A cradle that carries up to 6 t of work tilts on two fixed steel pins. Each side needs a plain bearing between pin and cradle, which makes 40 a year.

- Pin: 99.96 mm in diameter, quenched and tempered, ground.
- Cradle boss: bore of 120 mm, 100 mm long. The bearing must stay put in it.
- Side thrust: a ground steel ring, 165 mm outside, faces the boss at 5.3 mm from its end. The cradle may lean on this ring.
- Load: about 80 kN, radial, from weight and gear force together.
- Motion: 135° back and forth at 0.2 rpm, with long pauses under load.
- Grease arrives through the boss, 58 mm from its inner end.
- Dust and some spatter are about.

Slow swinging under a heavy load, with long stops, suits a greased plain bush. Rolling bearings would stand on the same few rollers for hours. Less the width of a grease groove each way, the mean pressure is 80,000/(92 × 94) = 9.3 MPa, which is low for phosphor bronze on a ground pin. The edges will see more as the pin bends.

The bush is turned from cast bronze tube, with seat and bore in one chucking so that they run true to each other.

- The outside is 120.1 mm, a 0.1 mm press in the boss.
- The bore is turned to 100.15 mm. Pressing closes it by about 0.08 mm, which leaves some 0.11 mm on the pin for grease.
- A flange, 165 × 5 mm, gives the thrust ring a bronze face of its own size, so no separate washer is needed.
- One 6 mm hole at 58 mm meets the boss's grease way.

The hole alone would feed one spot of a bearing 105 mm long, and the loaded side of the pin could run dry. So it opens into a ring groove in the bore, 8 mm wide and 2 mm deep, which takes the whole hole and feeds four lengthwise grooves 90° apart. These are 6 mm wide and 1.5 mm deep, and end 10 mm short of both ends. The swing of 135° takes one of them over every side of the pin.

The model, in OpenSCAD:

```openscad
// Trunnion bush.

$fn = 192;

EDGE = 1;  // lead-in chamfer of turned pieces
TRUNNION_D = 100;
BUSH_D = 120;
BUSH_PRESS = 0.1;  // pressing closes the bore by 0.08
BUSH_PLAY = 0.15;
BUSH_FLANGE = 165;
BUSH_FLANGE_T = 5;
HUB_X = 425;
HUB_L = 100;
HUB_D = 170;
NIPPLE_X = 483;
RING_GROOVE_W = 8;  // it takes the whole grease hole
RING_GROOVE_T = 2;
GROOVES = 4;  // lengthwise; they end this far short of both ends
GROOVE_W = 6;
GROOVE_T = 1.5;
GROOVE_END = 10;

bore = TRUNNION_D + BUSH_PLAY;
length = HUB_L + BUSH_FLANGE_T;

// Half the section of the turned piece, with a chamfer on every edge that stands out.
module lathe_section() {
    r = (BUSH_D + BUSH_PRESS) / 2;
    flange_r = BUSH_FLANGE / 2;
    bore_r = bore / 2;
    polygon([
        [r - EDGE, 0],
        [r, EDGE],
        [r, HUB_L],
        [flange_r - EDGE, HUB_L],
        [flange_r, HUB_L + EDGE],
        [flange_r, length - EDGE],
        [flange_r - EDGE, length],
        [bore_r + EDGE, length],
        [bore_r, length - EDGE],
        [bore_r, EDGE],
        [bore_r + EDGE, 0]
    ]);
}

difference() {
    rotate_extrude() lathe_section();

    translate([0, 0, NIPPLE_X - HUB_X]) {
        rotate([0, 90, 0]) cylinder(d = 6, h = HUB_D);  // grease way
        cylinder(r = bore / 2 + RING_GROOVE_T, h = RING_GROOVE_W, center = true);
    }

    for (i = [0 : GROOVES - 1])
        rotate([0, 0, i * 360 / GROOVES])
            translate([bore / 2, 0, length / 2])
                cube([2 * GROOVE_T, GROOVE_W, length - 2 * GROOVE_END], center = true);
}
```
